The front edge of a rice header carries forged guards, through which a knife slides. Design the bar that the guards are bolted to.

- Datum: middle of the header and line of the guard bolts. x points rearward.
- 14 double guards at 152.4 mm pitch, each held by two M10 bolts 76.2 mm apart, from above. Guard feet are 10 mm thick and end at x = 15. Ahead of x = -22 the guards reach 7 mm lower than the undersides of their feet. Bolts are 25 mm long.
- The header's 2 mm floor sheet lies on the bar from x = 30 rearward, level with the undersides of the guard feet.
- Side walls: inner faces 2,200 mm apart.
- Five ribs meet the bar from behind at x = 60, spaced 440 mm about the middle.
- Loads: 400 N downward anywhere, and 1.5 kN lengthwise from the knife.
- Runs close over mud and stones.
- 100 a year.

Everything that meets this bar is flat and in line, so a length of 80 x 10 mm flat S355 does the job. It is sawn to 2,200 mm, drilled and tapped; the steel welds to floor, ribs and walls.

The front edge lies 20 mm ahead of the bolts and the rear edge 60 mm behind them. That leaves 2 mm to the step under the guards, puts the bar against the ribs and gives the floor sheet a 30 mm lap to weld on.

28 tapped M10 holes follow at one pitch of 76.2 mm. Tapping the bar means that no nuts hang below it in the stubble and a broken guard can be changed from above. 10 mm of thread equals one bolt diameter. The bolts come 5 mm through.

Between ribs, 400 N in mid-span gives 44 N m. Across a hole the section is 70 x 10 mm, so the stress is 38 MPa. The thickness is set by the thread, not by this load.

The model, in CadQuery:

```python
"""Cutter bar. Drawn in its place on the machine: the line of the guard bolts is at x = -2000, and the bar's top at z = 208."""

import cadquery as cq

WALL = 2
HEADER_HALF = 1100
AUGER = (-1470, 480)
TROUGH_R = 270
FLOOR_Z = AUGER[1] - TROUGH_R
KNIFE_PITCH = 76.2
GUARD_X = -2000
GUARD_Z = FLOOR_Z - WALL
GUARDS = 14

result = (
    cq.Workplane("XY", origin=(GUARD_X - 20, 0, GUARD_Z - 10))
    .box(80, 2 * HEADER_HALF, 10, centered=(False, True, False))
    .faces(">Z")
    .workplane(origin=(GUARD_X, 0, GUARD_Z))
    .rarray(1, KNIFE_PITCH, 1, 2 * GUARDS)
    .hole(10)
)
```
